Operators must be reminded to grease a machine's slide every week. The reminder has to stay readable for years beside a casting die, where it is splashed with release agent and wiped with dirty rags.

- It lies on a flat steel face with two M3 threads 82 mm apart on a level line. Datum: midway between them.
- The face ends 49 mm to the left and 21 mm below the datum. To the right, another thread at 53 mm must stay open.
- Pan heads are 5.6 mm across.
- Hands and rags pass over it, so it may not catch them.
- No load. One per machine, 300 a year.

A sticker would lift at its edges in hot agent, so I make a metal plate. Brass doesn't rust when its surface is scratched, and a sheet 1 mm thick lies flat under two screws. It is cut by laser, holes included, so it needs no tool of its own.

The space around the screws sets the size. A length of 92 mm reaches 46 mm each way, short of the face's end at 49 and the open thread at 53. A height of 40 mm stops 1 mm above the lower edge. The holes are 3.4 mm and stand 5 mm from the ends, so the pan heads bear fully on the plate. The corners are rounded to 3 mm so that rags don't catch. Between the screw heads about 76 mm of width is left for the text. A blank plate would remind nobody, so it says "GREASE SLIDE / EVERY WEEK" in two lines of letters 7.3 mm high, engraved 0.3 mm deep, because print would wear off under the rags. The longer line takes about 72 mm, and 0.7 mm of brass is left under the letters. An ordinary engraving cutter makes them, and their burrs are brushed off so that rags don't catch there either.

The part in build123d (millimetres):

```python
"""Notice plate."""

from functools import cache
from build123d import *

CLEAR = {3: 3.4, 4: 4.5, 5: 5.5, 6: 6.6, 8: 9, 10: 11, 12: 13.5}  # clearance holes, ISO 273
NOTICE_L = 92
NOTICE_H = 40
NOTICE_T = 1
NOTICE_PITCH = 82
NOTICE_TEXT = ("GREASE SLIDE", "EVERY WEEK")
NOTICE_FONT = 10  # its capitals are 7.3 high
NOTICE_LINE_Y = 6  # from the plate's middle to the middle of each line
NOTICE_ENGRAVED = 0.3


@cache
def make_notice_plate():
    with BuildPart() as plate:
        with BuildSketch():
            RectangleRounded(NOTICE_L, NOTICE_H, 3)
            with GridLocations(NOTICE_PITCH, 1, 2, 1):
                Circle(CLEAR[3] / 2, mode=Mode.SUBTRACT)
        extrude(amount=NOTICE_T)
        with BuildSketch(Plane.XY.offset(NOTICE_T)):
            for line, y in zip(NOTICE_TEXT, (NOTICE_LINE_Y, -NOTICE_LINE_Y)):
                with Locations((0, y)):
                    Text(line, NOTICE_FONT)
        extrude(amount=-NOTICE_ENGRAVED, mode=Mode.SUBTRACT)  # engraved: print would wear off
    return plate.part


result = make_notice_plate()
```
